When a bar snaps, the handles of a bolt cutter slam shut, and two steel lugs meet 34.5 mm behind the handles' pivot. A cushion in each lug has to take the blow first, then let the steel close. The two cushions touch while the lug faces are still 1.8 mm apart, and about 3.5 kN should press them flush. Measured from the lug's face, the socket is 11.5 mm across and 3.5 mm deep, then 6.0 mm across down to 12 mm; both steps end in a 118 degree drill point. The cushion must stay in when the tool is dropped or left in the rain, from -20 to 50 °C. Each tool has two, so 40,000 are needed a year.

A cushion that filled its socket from the start could not give, because polyurethane changes shape but hardly volume. So I leave room round it. The head is 10.5 mm across at its rim and 9.8 mm at its nose, in the 11.5 mm socket, and stands 0.9 mm proud. Pressed flush, it just about fills the space, and stiffens as it does so.

The material is TPU of 55 Shore D, hard enough to resist several kilonewtons on so small a face; the exact force needs a test. A 6.3 mm stem, 6 mm long, is pressed into the 6.0 mm hole and holds the pad without glue. Its tip is chamfered to enter.

The underside follows the drill point, so the head is supported right across. The pad is injection moulded. Its widest line is the rim, where the mould parts, and the head tapers both ways from there.

The part in FreeCAD (millimetres):

```python
"""Stop pad. A hard polyurethane button on a pressed stem. It stands proud of its lug, and stiffens as it fills its socket."""

from math import radians, tan
import FreeCAD as App
import Part
from FreeCAD import Vector

LEAD_IN = 0.5
LUG_X = 34.5
STOP_ANGLE = 1.5                                # each handle squeezes its pad so far before the lugs meet
SOCKETS = [(11.5, 3.5), (6, 12)]                # diameter and depth, drilled in the lug for the pad's head and stem
POINT = 0.6                                     # slope of a 118 degree drill point
PAD_D, PAD_NOSE_D, STEM_D, STEM_L = 10.5, 9.8, 6.3, 6           # pressed flush, the head just fills its socket
PAD_RIM = -SOCKETS[0][1] - POINT * (SOCKETS[0][0] - PAD_D) / 2

nose, neck = LUG_X * tan(radians(STOP_ANGLE)), PAD_RIM - POINT * (PAD_D - STEM_D) / 2
profile = [(0, nose), (PAD_NOSE_D / 2, nose), (PAD_D / 2, PAD_RIM), (STEM_D / 2, neck),
           (STEM_D / 2, neck - STEM_L + LEAD_IN), (STEM_D / 2 - LEAD_IN, neck - STEM_L), (0, neck - STEM_L), (0, nose)]
pad = Part.Face(Part.makePolygon([Vector(x, 0, z) for x, z in profile])).revolve(Vector(0, 0, 0), Vector(0, 0, 1), 360)

result = pad
Part.show(result)
```
